- Job: the push handle of a platform trolley, the part the user holds.
- Its two upright legs stand in sockets at 660 mm centres, with 25.8 mm bores. Heights are from the deck's top.
- A foot is welded to each leg's end, 30 mm below the deck. It follows the leg's inside and is clamped to the socket.
- Two crossbars are welded between the legs, at 187 and 513 mm.
- The grip must be between 716 and 966 mm up, with at least 225 mm straight for two hands.
- It must stand at least 75 mm behind the legs, so knuckles clear stacked boxes.
- Load: 300 N forwards at any point of the straight grip, 80,000 times.
- Indoor use, bare hands or gloves.
- 2,000 a year.

One steel tube, bent on a CNC rotary-draw bender, makes legs, shoulders and grip without a joint in the hand. A 25 mm tube with 80 µm of powder coat slides into the 25.8 mm bore.

The wall is set by the weld at the foot. The grip's axis is 829 mm up, so the lever to the weld is 859 mm. With the push at one end of the grip, one leg takes 69% of it, or 178 N m. A 2.5 mm wall in E355 sees 196 MPa, good for about 95,000 pushes at FAT 71. A 2 mm wall would last about 58,000.

Each leg bends inward and back at a knee 671 mm up, then over a sloping shoulder into the grip, 88 mm behind the legs. All six bends have a 50 mm radius, twice the diameter, so one tool makes them. At least 80 mm stays straight between bends for the clamp. The grip has 250 mm straight.

CAD program (CadQuery, mm):

```python
"""Handle hoop."""

import cadquery as cq

WIDTH = 700
RAIL_T = 4
SOCKET_HOLE = 32
SOCKET_DEPTH = 38
SOCKET_IN = RAIL_T + SOCKET_HOLE / 2
SOCKET_Y = WIDTH / 2 - SOCKET_IN
TUBE_D, BEND_R = 25, 50
HOOP_T = 2.5
KNEE_Z = 671
CRANK = 88  # the grip stands this far behind the legs
SHOULDER_Y, SHOULDER_Z = 250, 729
GRIP_Y, GRIP_Z = 145, 829
FOOT_H = 8
HALF_HOOP = [(0, SOCKET_Y, FOOT_H - SOCKET_DEPTH), (0, SOCKET_Y, KNEE_Z), (-CRANK, SHOULDER_Y, SHOULDER_Z), (-CRANK, GRIP_Y, GRIP_Z)]
HOOP = [(x, -y, z) for x, y, z in HALF_HOOP] + HALF_HOOP[::-1]

path = cq.Wire.makePolygon([cq.Vector(*p) for p in HOOP]).fillet(BEND_R)

hoop = (
    cq.Workplane("XY", origin=HOOP[0])
    .circle(TUBE_D / 2)
    .circle(TUBE_D / 2 - HOOP_T)
    .sweep(path)
)

result = hoop
```
